The operator swings this lever bar through 160 degrees to punch a strap joint. x runs from its root face, y from its middle plane, in mm.

- Root: a steel tang 15 high, y -1 to 8, reaching to x 58, with 2.5 mm root radii and 7 mm radii on its end corners. It has M5 threads at x 17 and 48, entered from the -y side.
- Far end: a ball knob on an M10 stud. The knob's flat is 21 from its centre, and its centre must lie at x 301.
- Load: 460 N at the knob, in the plane of the swing, either way.
- Screw heads must not stand out where a hand can catch them.
- Used in gloves, outdoors, and often dropped.
- Yearly need: 2,000.

At the root the hand makes 460 x 301 = 138 Nm. Two M5 screws shouldn't carry that, so the bar has a close pocket, 15.08 mm high and 9 mm deep, whose flanks grip the tang. The screws only hold it in, with their heads sunk in 9 mm counterbores.

The bar is drop forged in 42CrMo4, because a long tapered shape with round edges comes straight from the die. It parts along its middle plane with 7 degrees of draft. It is toughened to 32 HRC, so that the pocket's flanks don't bruise, and chromed.

The section tapers from 24 x 16 mm to 19 x 15 mm with 7 mm corner radii, which suit a hand. Just inside the pocket's end, bending is about 460 x 243 / 700 = 160 MPa, so a lighter section would also carry the load. The 280 mm length puts the knob in place, and the end is tapped M10.

CAD program (CadQuery, mm):

```python
"""Sealing bar."""

from math import radians, tan
import cadquery as cq

RUN = 0.04
BAR_ROOT, BAR_TIP, BAR_R, BAR_DRAFT = (24, 16), (19, 15), 7, 7  # high, thick
SEAL_BAR = 280
SEAL_SCREWS = (17, 48)
TANG_H = 15
TANG_Y = -1
TANG_END = 10
TANG_R = 2.5
BAR_SEAT = -3
STUD_D = 10
STUD_IN = 14
CLEAR = {4: 4.5, 5: 5.5, 6: 6.6, 8: 9}  # ISO 273 clearance holes
PITCH = {4: 0.7, 5: 0.8, 6: 1, 8: 1.25, 10: 1.5}  # ISO metric coarse
CORE = {4: 3.3, 5: 4.2, 6: 5, 8: 6.8, 10: 8.5}
COUNTERBORE = {4: 7.5, 5: 9}


def tang_outline(plane, screws, play=0):
    half, end = TANG_H / 2 + play, screws[-1] + TANG_END + 10 * play
    return (
        plane.moveTo(-2, -half - 3)
        .lineTo(0, -half - 3)
        .lineTo(0, -half - TANG_R)
        .tangentArcPoint((TANG_R, TANG_R))
        .lineTo(end - 7, -half)
        .tangentArcPoint((7, 7))
        .lineTo(end, half - 7)
        .tangentArcPoint((-7, 7))
        .lineTo(TANG_R, half)
        .tangentArcPoint((-TANG_R, TANG_R))
        .lineTo(0, half + 3)
        .lineTo(-2, half + 3)
        .close()
    )


def bar_section(high, thick):
    h, t = high / 2, thick / 2
    flank = h - t * tan(radians(BAR_DRAFT))
    return (
        cq.Sketch()
        .polygon([(0, -h), (t, -flank), (t, flank), (0, h), (-t, flank), (-t, -flank), (0, -h)])
        .vertices("<X or >X")
        .fillet(BAR_R)
    )


def bar_forging(length):
    """A tapered flat-oval bar along x, parted at y = 0."""
    root = bar_section(*BAR_ROOT)
    tip = bar_section(*BAR_TIP).moved(cq.Location(cq.Vector(0, 0, length)))
    return cq.Workplane("YZ").placeSketch(root, tip).loft(ruled=True)


length = SEAL_BAR
screws = SEAL_SCREWS

half = BAR_ROOT[1] / 2
# the pocket's flanks carry the lever's moment
pocket = tang_outline(cq.Workplane("XZ", origin=(0, TANG_Y, 0)), screws, RUN).extrude(TANG_Y - half)

result = (
    bar_forging(length)
    .cut(pocket)
    .copyWorkplane(cq.Workplane("XZ", origin=(0, -half, 0)))
    .pushPoints([(x, 0) for x in screws])
    .cboreHole(CLEAR[5], COUNTERBORE[5], half + BAR_SEAT, depth=half)
    # a blind thread, drilled three pitches deeper
    .copyWorkplane(cq.Workplane("YZ", origin=(length, 0, 0)))
    .pushPoints([(0, 0)])
    .cboreHole(CORE[STUD_D], STUD_D, STUD_IN + 2.5, depth=STUD_IN + 2.5 + 3 * PITCH[STUD_D])
)
```
